- Insulating body of an outdoor 1000 V solar cable connector. Datum: its front shoulder; "behind" is toward the cable.
- Mating half: takes an 8.0 mm nose 22.5 mm long, with a 9.2 mm step over the 4.5 mm next to the shoulder. The step carries a 7.5 × 1.2 O-ring in a 9.7 mm mouth.
- Two opposite latches run between a 12 mm sleeve and walls 16 mm apart, in 6.5 mm channels. They catch 7.5 mm ahead and hold 25 N each.
- Contact: 5.3 mm tube from the rear, stopping 18.5 mm ahead; a 4 mm pin meets it.
- Retaining collar: 10.2 mm ring, welded on a step 11.4 mm behind. Its fingers reach 6 mm forward and open to 8.1 mm.
- Rubber seal: 12 mm seat, from 19.9 mm behind.
- Clamp cage: 11.8 mm spigot and six lugs, 1.6 mm wide and 1.5 mm long, at the rear end, 24.2 mm behind.
- Nut: M16 × 1.5, stopping 12.9 mm behind.
- Sun, −40 to +85 °C, V-0.
- 2,000,000 a year; no collapsible cores.

The latches and the bore decide how this part leaves its mould. It is injection moulded in flame-retardant PC, between two side jaws that part through both latch arms. Hooks, O-ring groove, thread and pockets then all draw sideways.

The bore narrows in steps toward the nose, so two core pins can form it. They meet behind a lip with a 4.3 mm hole, which stops the contact and lets the pin through. The nose's flats follow the bore's draft, which keeps 0.9 mm of wall under them.

The arms are 1.2 mm thick at the root. Ducking 0.7 mm at 8 mm from the root strains them by 3 × 1.2 × 0.7 / (2 × 8²) = 2%. The hooks' catch faces are undercut by 12°, because 25 N on a hook's outer edge tilts it by about 8°.

Pockets in the body's two flats leave a 1.6 mm web and save thick sections that would sink. Six 1.8 mm notches in the rear end take the lugs.

CAD program (FreeCAD, mm):

```python
"""Housing."""

import math

import FreeCAD as App
import Part
from FreeCAD import Vector

DRAFT = 0.6
SLOPE = math.tan(math.radians(DRAFT))
EDGE = 0.3
NOSE_R, NOSE_L, NOSE_FLAT, NOSE_ROUND = 4, 22.5, 3.55, 0.4
STEP_R, STEP_L = 4.6, 4.5
ORING_CORD = 1.2
ORING_Z = -2.4
GROOVE_R, GROOVE_W = 3.9, 1.6  # squeezes the O-ring 21% in the PV male's 9.7 mouth
BODY_R, BODY_L, BODY_FLAT = 9.4, 12.9, 5.4
PAD_R, PAD_FROM, PAD_TO, PAD_END = 7.5, 2.6, 6.1, 11
POCKET = [(5.4, 1.5), (7.1, 1.5), (7.1, 9.2), (5.4, 6.2)]
POCKET_WEB = 1.6
ARM_W, ARM_L, ARM_IN, ARM_OUT, ARM_ROOT_R = 6.3, 10.7, 6.4, 7.6, 0.6
KNEE_IN, TIP_IN, TIP_OUT = 6.85, 7.5, 7.95  # the 0.7 hooks sink 0.8 before the bent arms lie on the PV male's 12 sleeve
HOOK_X, HOOK_Z, HOOK_LAND, HOOK_BLEND = 8.65, -7.5, 1, 4
HOOK_UNDERCUT = 12  # more than a pull tilts the hooks, so that they can't cam out
PARTING_W = 0.1
THREAD_R, PITCH, THREAD_DEPTH, CREST_R = 8, 1.5, 0.94, 7.9
HOUSING_END = 24.2
NOTCHES = 6
NOTCH_W = 1.8
NOTCH_L = 1.5
MOUTH_R, MOUTH_L, LIP_R = 2.6, 1, 2.15
SOCKET_STOP = -18.5  # 4 behind the nose's tip (IP2X), so that the PV male's 13 long pin passes the waist of the contact's spring leaves
GUIDE_R = 2.7  # leaves 0.9 of wall under the nose's flats
CATCH_ROOM_R, CATCH_ROOM_Z, COLLAR_STEP_R = 4.1, 3, 4.4
COLLAR_SEAT_R = 5.15
COLLAR_Z = 11.4
CHAMBER_R, SEAL_SEAT_R, SEAL_Z = 5.25, 6, 19.9
NUT_Z = 19.2
SEAL_HEAD_L = 2.5
FLANGE_R = 7
CAGE_Z = SEAL_Z + SEAL_HEAD_L
HOUSING_BORE = [
    (MOUTH_R, -NOSE_L), (MOUTH_R - 0.1, MOUTH_L - NOSE_L), (LIP_R + 0.05, MOUTH_L + EDGE - NOSE_L), (LIP_R, SOCKET_STOP),
    (GUIDE_R, SOCKET_STOP), (GUIDE_R - SOCKET_STOP * SLOPE, 0),
    (CATCH_ROOM_R, CATCH_ROOM_Z), (COLLAR_STEP_R, COLLAR_Z), (COLLAR_SEAT_R, COLLAR_Z), (CHAMBER_R, SEAL_Z),
    (SEAL_SEAT_R, SEAL_Z), (SEAL_SEAT_R, CAGE_Z), (SEAL_SEAT_R + 0.1, HOUSING_END)]

X, Y, Z = Vector(1, 0, 0), Vector(0, 1, 0), Vector(0, 0, 1)


def to_axis(profile):
    """Closes a half section along the axis."""
    return [(0, profile[0][1]), *profile, (0, profile[-1][1])]


def revolved(profile):
    """Turns a section of (radius, z) points round the axis."""
    points = [Vector(r, 0, z) for r, z in profile]
    return Part.Face(Part.makePolygon(points + points[:1])).revolve(Vector(), Z, 360)


def outline(points, y, inset):
    """A wire at y round anticlockwise (x, z, corner radius) points, moved inward by inset."""
    sharp = [Vector(x, y, z) for x, z, _ in points]
    corners = []
    for i, (_, _, radius) in enumerate(points):
        before = (sharp[i] - sharp[i - 1]).normalize()
        after = (sharp[(i + 1) % len(sharp)] - sharp[i]).normalize()
        inward = before.cross(Y)
        corner = sharp[i] + (inward + after.cross(Y)) * (inset / (1 + before.dot(after)))
        if radius:
            side = 1 if inward.dot(after) > 0 else -1  # -1 in a hollow corner
            radius -= side * inset
            reach = radius * math.tan(before.getAngle(after) / 2)
            start = corner - before * reach
            center = start + inward * (side * radius)
            middle = center + (corner - center).normalize() * radius
            corners.append([start, middle, corner + after * reach])
        else:
            corners.append([corner])
    edges = []
    for i, corner in enumerate(corners):
        edges.append(Part.LineSegment(corners[i - 1][-1], corner[0]).toShape())
        if len(corner) == 3:
            edges.append(Part.Arc(*corner).toShape())
    return Part.Wire(edges)


def drafted(points, base, stations):
    """A solid through the stations along y, which narrows with the draft away from base."""
    return Part.makeLoft([outline(points, y, abs(y - base) * SLOPE) for y in stations], True, True)


def thread_groove():
    """One turn of the gland thread's groove, starting inside the body."""
    start, root, top = BODY_L - PITCH / 2, THREAD_R - THREAD_DEPTH, THREAD_R + 0.1
    floor = PITCH / 8
    flank = floor + (top - root) * math.tan(math.radians(30))
    helix = Part.makeHelix(PITCH, PITCH, THREAD_R)
    helix.translate(Vector(0, 0, start))
    profile = Part.makePolygon([
        Vector(root, 0, start - floor), Vector(top, 0, start - flank), Vector(top, 0, start + flank),
        Vector(root, 0, start + floor), Vector(root, 0, start - floor)])
    return Part.Wire(helix).makePipeShell([profile], True, True)


def notches():
    """The room in the housing's end for the cage's lugs."""
    notch = Part.makeBox(3, NOTCH_W, NOTCH_L, Vector(FLANGE_R - 1.5, -NOTCH_W / 2, HOUSING_END - NOTCH_L))
    return [notch.rotated(Vector(), Z, 90 + i * 360 / NOTCHES) for i in range(NOTCHES)]


def seam(start, end):
    """A thin strip along a line between two (x, z) points."""
    start, end = (Vector(x, -PARTING_W / 2, z) for x, z in (start, end))
    side = (end - start).normalize().cross(Y) * (PARTING_W / 2)
    strip = Part.makePolygon([start + side, end + side, end - side, start - side, start + side])
    return Part.Face(strip).extrude(Vector(0, PARTING_W, 0))


groove = thread_groove()
thread = Part.makeCylinder(CREST_R, HOUSING_END - BODY_L, Vector(0, 0, BODY_L))
thread = thread.makeChamfer(EDGE, [e for e in thread.Edges if e.CenterOfMass.z > HOUSING_END - EDGE])
for turn in range(math.ceil((NUT_Z - BODY_L) / PITCH)):
    thread = thread.cut(groove.translated(Vector(0, 0, turn * PITCH)))
for notch in notches():
    thread = thread.cut(notch)

# Body, and the step with the O-ring's groove
housing = revolved(to_axis([(STEP_R - EDGE / 2, -STEP_L), (STEP_R, EDGE - STEP_L), (STEP_R, 0), (BODY_R, 0),
                            (BODY_R, BODY_L - EDGE), (BODY_R - EDGE, BODY_L)]))
housing = housing.cut(revolved([
    (GROOVE_R, ORING_Z - GROOVE_W / 2), (GROOVE_R + ORING_CORD, ORING_Z - GROOVE_W / 2),
    (GROOVE_R + ORING_CORD, ORING_Z + GROOVE_W / 2), (GROOVE_R, ORING_Z + GROOVE_W / 2)]))

# Both sides are cut back to flats, round a raised pad between two cones
pad = revolved(to_axis([(BODY_FLAT - 0.1, 0), (PAD_R, PAD_FROM), (PAD_R, PAD_TO), (BODY_R + 0.1, PAD_END)]))
for y in (BODY_FLAT, -BODY_FLAT - BODY_R):
    side = Part.makeBox(2 * BODY_R, BODY_R, PAD_END, Vector(-BODY_R, y, 0))
    housing = housing.cut(side.cut(pad))

# Nose, with a flat toward each arm; the flats follow the bore's draft for an even wall
nose = Part.makeCylinder(NOSE_R, NOSE_L - STEP_L, Vector(0, 0, -NOSE_L))
nose = nose.makeFillet(NOSE_ROUND, [e for e in nose.Edges if e.CenterOfMass.z < NOSE_ROUND - NOSE_L])
flat_end = NOSE_FLAT + NOSE_L * SLOPE
flats = drafted([(-NOSE_FLAT, -NOSE_L - 0.05, NOSE_ROUND + 0.1), (NOSE_FLAT, -NOSE_L - 0.05, NOSE_ROUND + 0.1),
                 (flat_end, 0, 0), (-flat_end, 0, 0)], 0, (-STEP_R, 0, STEP_R))
housing = housing.fuse(nose.common(flats))
nose_root = [e for e in housing.Edges
             if all(abs(v.Z + STEP_L) < 0.001 and math.hypot(v.X, v.Y) < NOSE_R + 0.01 for v in e.Vertexes)]
housing = housing.makeFillet(NOSE_ROUND, nose_root)

# Latch arms, rooted in the body
barb = HOOK_Z + (HOOK_X - TIP_OUT) * math.tan(math.radians(HOOK_UNDERCUT))
arm = drafted([(ARM_IN - 1, 1, 0), (ARM_IN - 1, 0, 0), (ARM_IN, 0, ARM_ROOT_R), (KNEE_IN, HOOK_Z, 0),
               (TIP_IN, -ARM_L, 0), (TIP_OUT, -ARM_L, 0), (HOOK_X, HOOK_Z - HOOK_LAND, HOOK_BLEND),
               (HOOK_X, barb, 0), (TIP_OUT, HOOK_Z, EDGE / 2), (ARM_OUT, 0, ARM_ROOT_R),
               (ARM_OUT + 1, 0, 0), (ARM_OUT + 1, 1, 0)], 0, (-ARM_W / 2, 0, ARM_W / 2))
housing = housing.multiFuse([arm, arm.mirror(Vector(), X)])

# A fine seam runs along flats, arms and body where the mould's jaws meet
seams = [
    seam((NOSE_FLAT, NOSE_ROUND - NOSE_L), (NOSE_FLAT + (NOSE_L - STEP_L) * SLOPE, -STEP_L)),
    seam((TIP_OUT, HOOK_Z), (ARM_OUT, 0)),
    seam((BODY_R, 0), (BODY_R, BODY_L - EDGE))]
housing = housing.multiFuse(seams + [s.mirror(Vector(), X) for s in seams]).removeSplitter()
housing = housing.fuse(thread)

# Two pockets in each flat
for side in (-1, 1):
    pocket = drafted([(x, z, 0.5) for x, z in POCKET], side * BODY_FLAT, (side * BODY_FLAT, side * POCKET_WEB / 2))
    housing = housing.cut(pocket).cut(pocket.mirror(Vector(), X))
housing = housing.cut(revolved(to_axis(HOUSING_BORE)))

result = housing
Part.show(result)
```
